The main body of a server's plug-in battery pack holds four cells, 18.6 x 65.15 mm at most, with axes across at z 17.6 and y 15.5, 34.2, 52.9 and 71.6 (x from the centreline, y and z from the bracket's front and underside). It meets a circuit board with its top at z 6.8 and screws at x ±24, y 24.85, 43.55 and 62.25; a 70 mm wide cover at z 18 from y 3.5 to 89.5; a bracket slot 24.6 mm wide, top z 5.5, in a wall at y 1 to 2.7; a bracket catch at x -22.1 to -23.7, y 100 to 108.5, underside about z 5.3; a captive screw at x 5.5, y 112.3; and rear plugs at x -5.2 and 21. Five strap tails run down the cells' ends to the board: at x -32.65, 7 mm wide at y 15.5 and 71.6 and 3.5 mm wide at y 34.2; at x 32.65, 3.5 mm wide at y 34.2 and 71.6. The cover has 4.4 mm wide snap tabs at x ±24 in the front wall and at y 84.7 in both side walls, and a tray under the board hooks into the right wall (x 35) at y 112.8, z 7.3. The deck takes a label at x 2.2 to 32.5, y 90 to 106, and two 2 mm light pipes at x 5.2, y 99.4 and 102.9. A rib on the bracket's floor at x -18 stops the pressed latch. One hand must free the pack with under 20 N and lift it by the rear, and shock puts 35 N on each end; 20,000 a year, V-0, at most three mould slides.

One moulding carries cells, board, latch and handle, so their positions don't depend on joints. PC-ABS V0 with a 60 MPa yield suits the springing tab. Slides at both sides and the rear form the openings.

- Troughs of 9.4 mm radius take the largest cell. Their walls are 1.3 mm, and tunnels between them, which narrow upward, leave up to 5 mm above the board for its parts.
- Bosses with 1.8 mm pilots stand in those tunnels for the screws.
- A 24 x 2 mm tongue at the foot of the front wall enters the bracket.
- The release tab is a leaning pad with a leg below the deck. A 6 degree press moves its 1.4 mm barb 1.9 mm, clear of the catch.
- The pull ring is about 3.5 mm thick, with an 18.6 x 9.8 mm eye that dips into a scoop in the deck for the fingertip. The eye flares and the tab tapers rearward, so one slide releases them.

CAD program (build123d, mm):

```python
"""Cradle."""

from math import radians, tan
from build123d import *

WALL = 1.5
DRAFT = 1
RIB_DRAFT = 0.6
EDGE_R = 0.7
ROOT_R = 0.4
LEAN = tan(radians(DRAFT))
UP = (Align.CENTER, Align.CENTER, Align.MIN)
BOSS_Z = 6
CELL_L = 65
CELL_PITCH = 18.7
CELL_Y = 15.5
CELL_Z = 17.6
CELL_YS = [CELL_Y + i * CELL_PITCH for i in range(4)]
VALLEYS = [y + CELL_PITCH / 2 for y in CELL_YS]
POCKET_R, TROUGH_R, TROUGH_REACH, TUNNEL_Z, CUSP_Z = 9.4, 10.7, 6.4, 11.8, 13.2
BAY_Y = CELL_YS[3] + TROUGH_REACH
SENSE_TAIL = 3.5
POWER_TAIL = 7
FOLD_R = 0.5
TAILS = [(-1, CELL_YS[0], POWER_TAIL), (1, CELL_YS[1], SENSE_TAIL), (-1, CELL_YS[1], SENSE_TAIL),
         (1, CELL_YS[3], SENSE_TAIL), (-1, CELL_YS[3], POWER_TAIL)]  # side, place and width, from pack minus up to pack plus
FOLD_X = CELL_L / 2 - FOLD_R
HALF_W = 35
NOSE_Y = 3.5
SEAM_Z = 18
TOP_Z = 29
COVER_Y = 89.5
PORT_W = 8.2
PORT_TIP = 1
LOWER_PORT = (9, 14.3)
SNAP_W = 4.4
SNAP_Z = 11
SNAP_BARB = 0.5
SNAP_X = 24
SNAP_Y = 84.7
DECK_X, DECK_Y, DECK_Z, REAR_Y = -14.7, 113.3, 21, 117
SILL_X, DECK_RIB_T, DECK_RIB_Z = 31, 1.3, 11
EDGE_Z, APRON_Y, SKIRT_Y, SKIRT_Z = 7.6, 5.3, 77, 2  # the board's edge lies open between apron and skirt
RING_X, RING_T, RING_OUT, EYE, EYE_Z, SCOOP = 22.5, 4, (12.2, 10.2), (9.3, 4.9), 23.2, (0, -4, 3)
TAB_Y, TAB_W, TAB_TS, TAB_ROOT, TAB_TIP, LEG_X = 98.6, 11.4, (1.9, 1.7), (-12.8, 21), (-21, 34), -22
BARB = 1.4
BARB_Z = 4.9
BARB_RAKE = 15
LEG_T = 1.8
LEG_Z = 2.5
TAB_WALL = 2.6
LABEL_X = (2.2, 32.5)
LABEL_Y = (90, 106)
LABEL_T = 0.2
LIGHTS = [(5.2, 99.4), (5.2, 102.9)]
PIPE_D = 2
TONGUE_W, TONGUE_T, TONGUE_Y, TONGUE_R = 24, 2, -0.8, 1.5
HOOK_Y, HOOK_W, HOOK_Z = 112.8, 4, 7
BOARD_Z = 5.2
BOARD_T = 1.6
BOARD_TOP, TONGUE_Z = BOARD_Z + BOARD_T, BOARD_Z - TONGUE_T
SCREW_X = 24
BOARD_SCREW_L = 6.5
SCREW_PILOT = 1.8
SCREWS = [(side * SCREW_X, y) for side in (-1, 1) for y in VALLEYS[::2]]
BOARD_SCREWS = [(side * SCREW_X, VALLEYS[1]) for side in (-1, 1)]  # these hold the board while the tails are soldered
SLOT_MORE = 1.7
HEADER_X = -5.2
LATCH_PORT = (9.6, 13)
SIGNAL_X, SIGNAL_PORT = 21, (13, 6)  # opening in the rear wall for a 2.0 mm pitch five-way header
CAPTIVE = (5.5, 112.3)
COLLAR_D = 8.6
CLEAR_D = 4.6
NICHE_R = 4.1
SEAT_T = 2.2
SEAT_Z = DECK_Z - SEAT_T


def block(xs, ys, zs, mode=Mode.ADD):
    """A box between two values on each axis."""
    with Locations((min(xs), min(ys), min(zs))):
        return Box(*(abs(b - a) for a, b in (xs, ys, zs)), align=Align.MIN, mode=mode)


def edges_off(part, z):
    """The edges that don't lie at the parting height z."""
    return part.edges().filter_by(lambda edge: abs(edge.center().Z - z) > 0.01)


def drafted(xs, ys, z0, z1, r=0):
    """A box that has its full size at z0 and narrows toward z1, where r rounds it."""
    with BuildPart() as box:
        with BuildSketch(Plane((sum(xs) / 2, sum(ys) / 2, z0), x_dir=(1, 0, 0), z_dir=(0, 0, z1 - z0))):
            Rectangle(xs[1] - xs[0], ys[1] - ys[0])
        extrude(amount=abs(z1 - z0), taper=DRAFT)
        if r:
            fillet(edges_off(box, z0), r)
    return box.part


def side_ports(base, tip, rear):
    """Triangular openings in the valleys between the cells; the last is half of one."""
    with BuildSketch(Plane.YZ) as ports:
        with Locations(*[(y, 0) for y in VALLEYS[:3]]):
            corners = [(-PORT_W / 2, base), (PORT_W / 2, base), (PORT_TIP / 2, tip), (-PORT_TIP / 2, tip)]
            Polygon(*(corners if tip > base else corners[::-1]), align=None)
        with Locations((VALLEYS[3], 0)):
            corners = [(-PORT_W / 2, rear[0]), (0, rear[0]), (0, rear[1]), (-PORT_TIP, rear[1])]
            Polygon(*(corners if tip > base else corners[::-1]), align=None)
        fillet(ports.vertices(), 0.3)
    return ports.sketch


SNAPS = [Pos(side * SNAP_X, NOSE_Y) for side in (-1, 1)] + [Pos(side * HALF_W, SNAP_Y) * Rot(Z=side * 90) for side in (-1, 1)]


def cradle_body(inset):
    """The cradle's outer form, or with inset = WALL the room in it; sizes hold at the seam."""
    plan = [(-HALF_W, NOSE_Y), (HALF_W, NOSE_Y), (HALF_W, REAR_Y), (CAPTIVE[0], REAR_Y), (CAPTIVE[0], DECK_Y), (DECK_X, DECK_Y),
            (DECK_X - 0.3, COVER_Y), (-HALF_W, COVER_Y)]
    with BuildPart() as body:
        for z in (SKIRT_Z, DECK_Z - inset):
            with BuildSketch(Plane.XY.offset(z)):
                Polygon(*plan, align=None)
                offset(amount=(SEAM_Z - z) * LEAN - inset, kind=Kind.INTERSECTION)
        loft(ruled=True)
        fillet(edges_off(body, SKIRT_Z), ROOT_R if inset else EDGE_R)
    return body.part


def niche(r, z0, z1):
    # A U round the captive screw, open to the rear, that narrows from z0 to z1
    with BuildPart() as u:
        with BuildSketch(Plane((CAPTIVE[0], CAPTIVE[1] + 5, z0), x_dir=(0, 1, 0), z_dir=(0, 0, z1 - z0))):
            SlotCenterToCenter(10, 2 * r)
        extrude(amount=abs(z1 - z0), taper=RIB_DRAFT)
    return u.part


def troughs(r, z, front=NOSE_Y + 1):
    # The cells' bay above a scalloped line of radius r that is cut off level at z and runs on to the front wall
    with BuildSketch(Plane.YZ) as bay:
        with Locations(*[(y, CELL_Z) for y in CELL_YS]):
            Circle(r)
        with Locations((front, z)):
            Rectangle(BAY_Y - front, SEAM_Z, align=Align.MIN)
        with Locations((front, 0)):
            Rectangle(BAY_Y - front, SEAM_Z, align=Align.MIN, mode=Mode.INTERSECT)
    return extrude(bay.sketch, HALF_W - 1, both=True, mode=Mode.PRIVATE)


def snap_channel():
    # A nose tab slides unbent past the front cell in this channel, and springs only below it, in a window of the trough
    floor, land, back = WALL - SNAP_BARB - 0.1, SNAP_Z + 1.2, WALL + 2.4
    with BuildPart() as channel:
        with BuildSketch(Plane.YZ):
            Polygon((floor - 0.1, SEAM_Z), (floor, land + 1), (WALL, land), (WALL, EDGE_Z), (back, EDGE_Z), (back, SEAM_Z), align=None)
        extrude(amount=SNAP_W, both=True)
        add(drafted((-SNAP_W / 2 - 0.4, SNAP_W / 2 + 0.4), (0, back), SEAM_Z, EDGE_Z), mode=Mode.INTERSECT)
    return channel.part


def ring_eye(more=0):
    """The finger hole in the ring's front face."""
    with BuildSketch(Plane.XZ.offset(RING_T - REAR_Y)) as eye:
        with Locations((RING_X, EYE_Z)):
            Ellipse(EYE[0] + more, EYE[1] + more)
    return eye.sketch.face()


def ring_bore(more=0):
    """The finger hole, which flares to the rear."""
    return loft([ring_eye(more), Pos(0, RING_T + 1) * ring_eye(more + 0.3)], mode=Mode.PRIVATE)


def pull_ring():
    with BuildPart() as ring:
        with BuildSketch(Plane.XZ.offset(-REAR_Y)):
            with Locations((RING_X, DECK_Z)):
                Ellipse(*RING_OUT)
        extrude(amount=RING_T)
        for y, side in ((REAR_Y - RING_T + 0.2, 1), (REAR_Y - 0.25, -1)):
            split(bisect_by=Plane((0, y, DECK_Z), z_dir=(0, side, -LEAN)))
        fillet(ring.edges().filter_by(lambda edge: edge.length > 2 * RING_T), 1.2)
        split(bisect_by=Plane.XY.offset(DECK_Z))
    return ring.part


TAB_FACE = Plane((0, TAB_Y, DECK_Z), z_dir=(0, 1, -LEAN))


def release_tab():
    """Thumb pad, leg and barb. Pressing the pad bends it at the deck and swings the barb inward."""
    # The leg then meets a rib on the bracket's floor, which ends the travel and props the pad against a harder push
    root, tip = Vector(TAB_ROOT), Vector(TAB_TIP)
    along = (tip - root).normalized()
    low, high = (end + Vector(-along.Y, along.X) * t for end, t in zip((root, tip), TAB_TS))
    below = lambda x: low + (high - low) * ((x - low.X) / (high.X - low.X))
    crest = BARB_Z + BARB * tan(radians(BARB_RAKE))
    outline = [root + (2, -1), root + (2, 0), root, tip, high, below(LEG_X), (LEG_X, BARB_Z), (LEG_X - BARB, crest), (LEG_X - BARB, crest - 0.7),
               (LEG_X, LEG_Z), (LEG_X + LEG_T, LEG_Z), below(LEG_X + LEG_T), below(DECK_X + 0.4)]
    with BuildPart() as tab:
        for y, shrink in ((TAB_Y - 0.5, 0.01), (TAB_Y + TAB_W, 0.14)):
            with BuildSketch(Plane.XZ.offset(-y)) as section:
                Polygon(*outline, align=None)
                offset(amount=-shrink, kind=Kind.INTERSECTION)
                fillet(section.vertices().sort_by_distance(root)[0], 3)
        loft(ruled=True)
        split(bisect_by=TAB_FACE)
    return tab.part


def cradle_ports(side):
    """Openings in a side wall; the right one has a window for the base's hook as well."""
    with BuildSketch(Plane.YZ) as window:
        with Locations((HOOK_Y, HOOK_Z)):
            Rectangle(HOOK_W + 1, 2.2, align=(Align.CENTER, Align.MIN))
    return side_ports(*LOWER_PORT, LOWER_PORT) + window.sketch if side > 0 else side_ports(*LOWER_PORT, LOWER_PORT)


def rear_ports():
    # Openings for the two headers
    with BuildPart() as ports:
        block((HEADER_X - LATCH_PORT[0] / 2, HEADER_X + LATCH_PORT[0] / 2), (DECK_Y - WALL - 0.3, REAR_Y + 9), (SKIRT_Z, DECK_Z))
        block((HEADER_X, CAPTIVE[0]), (DECK_Y - WALL - 0.3, REAR_Y + 9), (SKIRT_Z, BOARD_TOP))
        block((SIGNAL_X - SIGNAL_PORT[0] / 2, SIGNAL_X + SIGNAL_PORT[0] / 2), (REAR_Y - WALL - 0.3, REAR_Y + 9), (SKIRT_Z, BOARD_TOP + SIGNAL_PORT[1]))
    return ports.part


def deck_ribs():
    # One rib across the deck's front edge and one aslant to the screw's niche carry the seat
    y = COVER_Y + 0.15 + DECK_RIB_T / 2
    corner = Vector(HALF_W - 1, y)
    ribs = []
    for start in (Vector(DECK_X + 1, y), Vector(CAPTIVE) + (corner - Vector(CAPTIVE)).normalized() * (NICHE_R + 0.8)):
        rib = drafted((0, (corner - start).length), (-DECK_RIB_T / 2, DECK_RIB_T / 2), DECK_Z - WALL, DECK_RIB_Z)
        ribs.append(Plane(start, x_dir=corner - start, z_dir=(0, 0, 1)) * rib)
    return ribs


def cradle_room():
    # Hollowed out from below: the inside, the screw's niche and the grooves for the cover's barbs
    with BuildPart() as room:
        add(cradle_body(WALL))
        add(niche(NICHE_R + 1.4, DECK_Z - WALL, BOSS_Z), mode=Mode.SUBTRACT)
        add(deck_ribs(), mode=Mode.SUBTRACT)
        add(ring_bore(WALL), mode=Mode.SUBTRACT)
        extrude(ring_eye(WALL), 6, dir=Vector(SCOOP).normalized(), mode=Mode.SUBTRACT)
        add(niche(NICHE_R + 0.1, BOSS_Z, SEAT_Z))
        add(niche(NICHE_R + 1.6, SKIRT_Z, BOARD_TOP))
        # The wall under the release tab is thicker, and holds the board down beside the power header
        add(drafted((DECK_X - 1, DECK_X + TAB_WALL), (COVER_Y - 1.2, DECK_Y), DECK_Z, BOARD_TOP + 0.2), mode=Mode.SUBTRACT)
        for place in SNAPS:
            groove = place * Pos(0, WALL, SKIRT_Z) * Face.make_rect(SNAP_W + 0.6, 2 * (SNAP_BARB + (SNAP_Z - SKIRT_Z) * LEAN))
            extrude(groove, SNAP_Z + 0.15 - SKIRT_Z, taper=DRAFT)
    return room.part


def cell_bay():
    # The room for the cells, with a way through the troughs for each strap's tail
    with BuildPart() as bay:
        add(troughs(POCKET_R, CUSP_Z))
        for side, y, w in TAILS:
            block((side * (FOLD_X - 0.5), side * HALF_W), (y - (w + SLOT_MORE) / 2, y + (w + SLOT_MORE) / 2), (BOARD_TOP, CELL_Z))
        add(drafted((WALL - HALF_W, HALF_W - WALL), (NOSE_Y + WALL, COVER_Y), SEAM_Z, 0), mode=Mode.INTERSECT)
        add([place * snap_channel() for place in SNAPS[:2]])
    return bay.part


with BuildPart() as cradle:
    add(cradle_body(0))
    add(cradle_room(), mode=Mode.SUBTRACT)
    block((-40, 40), (0, COVER_Y + 0.1), (SEAM_Z, TOP_Z), Mode.SUBTRACT)
    block((-40, 40), (APRON_Y, SKIRT_Y), (0, EDGE_Z), Mode.SUBTRACT)
    block((-40, 40), (0, APRON_Y), (0, TONGUE_Z), Mode.SUBTRACT)
    # Tongue for the bracket's slot, at the foot of the front wall
    with BuildSketch(Plane.XY.offset(TONGUE_Z)) as tongue:
        with Locations((0, TONGUE_Y)):
            Rectangle(TONGUE_W, NOSE_Y - TONGUE_Y, align=(Align.CENTER, Align.MIN))
        fillet(tongue.vertices().group_by(Axis.Y)[0], TONGUE_R)
    extrude(amount=TONGUE_T)
    # Cell troughs, sills that tie them to the side walls, screw bosses, and a lip that shuts the slit before each tail
    add(troughs(TROUGH_R, TUNNEL_Z))
    for side in (-1, 1):
        block((side * SILL_X, side * (HALF_W - 1)), (CELL_Y, BAY_Y), (EDGE_Z, LOWER_PORT[0]))
    with Locations(*[(x, y, BOARD_TOP) for x, y in SCREWS + BOARD_SCREWS]):
        Cone(2.3, 2.4, TUNNEL_Z - BOARD_TOP, align=UP)
        Cylinder(SCREW_PILOT / 2, BOARD_Z + BOARD_SCREW_L - BOARD_TOP, align=UP, mode=Mode.SUBTRACT)
    with Locations(*[(x, y, BOARD_Z + BOARD_SCREW_L) for x, y in SCREWS + BOARD_SCREWS]):
        Cone(SCREW_PILOT / 2, 0.4, 0.6, align=UP, mode=Mode.SUBTRACT)
    for side, y, w in TAILS:
        block((side * (HALF_W - 2), side * (HALF_W - 0.7)), (y - w / 2 - 2, y + w / 2 + 2), (BOARD_TOP + 0.15, EDGE_Z + 0.1))
    add(cell_bay(), mode=Mode.SUBTRACT)
    for side in (-1, 1):
        extrude(Pos(side * (HALF_W + 1), 0, 0) * cradle_ports(side), 2.8, dir=(-side, 0, 0), mode=Mode.SUBTRACT)
    # Deck: screw seat, header openings, label recess, lights
    with Locations((*CAPTIVE, SEAT_Z)):
        Cylinder(COLLAR_D / 2 + 0.1, SEAT_T, align=UP)
        Cylinder(CLEAR_D / 2, SEAT_T, align=UP, mode=Mode.SUBTRACT)
    add(rear_ports(), mode=Mode.SUBTRACT)
    with BuildSketch(Plane.XY.offset(DECK_Z)), Locations((HEADER_X, DECK_Y)):
        RectangleRounded(LATCH_PORT[0], 2 * LATCH_PORT[1], 1)
    extrude(amount=SEAM_Z - DECK_Z, mode=Mode.SUBTRACT)
    block((LABEL_X[0] - 0.2, LABEL_X[1] + 0.2), (COVER_Y, LABEL_Y[1] + 0.2), (DECK_Z - LABEL_T, DECK_Z), Mode.SUBTRACT)
    with Locations(*[(x, y, SEAM_Z) for x, y in LIGHTS]):
        Cylinder(PIPE_D / 2, DECK_Z - SEAM_Z, align=UP, mode=Mode.SUBTRACT)
    # Pull ring over a finger scoop, and the release tab
    extrude(ring_eye(), 6, dir=Vector(SCOOP).normalized(), mode=Mode.SUBTRACT)
    add(pull_ring())
    add(ring_bore(), mode=Mode.SUBTRACT)
    add(release_tab())

result = cradle.part
```
